A cabinet door is shut by a quarter-turn handle, and this is the piece on the inner end of the handle's shaft that hooks behind the frame. Measure from the shaft's axis.

The shaft ends in an 8 mm square, 4.7 mm long, with an M5 thread in its end and a 15 mm washer. The catch on the frame is 8 mm thick and lies from 43 to 51 mm out. Its ramp rises 3 mm over 15 mm, and the piece slides up it to press the door into its seal. The cabinet's front wall is 57 mm from the axis, and nothing may touch it at any angle. Somebody tugging at the shut door puts 300 N on the catch. Dusty hall, opened a few times a month. 200 a year.

This is a short lever bent out of its plane, and it is weakest beside the square hole. The width there is 25.8 − 8.2 = 17.6 mm. With 5 mm of thickness, 300 N at the middle of the catch gives 300 × 43 / 73 = 176 MPa. S355 carries that twice over, while ordinary S235 would leave only a third in hand.

At 5 mm the cam also stands 0.3 mm proud of the shaft's square, so the screw and washer clamp the cam and not the shaft's end. The hole is 8.2 mm, which slips over the square after plating.

The tip ends 51 mm out, level with the far side of the catch, so the whole 8 mm bears. Its rounded corners sweep just over 51 mm and clear the front wall. It is a flat laser-cut blank, tumbled so that its edges do not scrape the ramp, and zinc plated.

CAD program (OpenSCAD, mm):

```openscad
// Latch cam.

$fn = 96;

DOOR_FRONT = 535;
LATCH_X = 496;
KEEPER_W = 8;
CAM_T = 5;
CAM_SQUARE = 8;

reach = DOOR_FRONT + 4 + KEEPER_W - LATCH_X;

back = -14;
back_w = 28;
back_r = 12;
tip_w = 20;
tip_r = 6;
taper = atan((back_w - tip_w) / 2 / (reach - back));
eps = 0.01;

// A pair of corner rounds at x, tangent to both tapered sides
module rounds(x, r) {
    y = back_w / 2 - (x - back) * tan(taper) - r / cos(taper);
    for (side = [-1, 1])
        translate([x, side * y])
            circle(r);
}

difference() {
    linear_extrude(CAM_T)
        hull() {
            rounds(back + back_r, back_r);
            rounds(reach - tip_r, tip_r);
        }
    translate([-(CAM_SQUARE + 0.2) / 2, -(CAM_SQUARE + 0.2) / 2, -eps])
        cube([CAM_SQUARE + 0.2, CAM_SQUARE + 0.2, CAM_T + 2 * eps]);
}
```
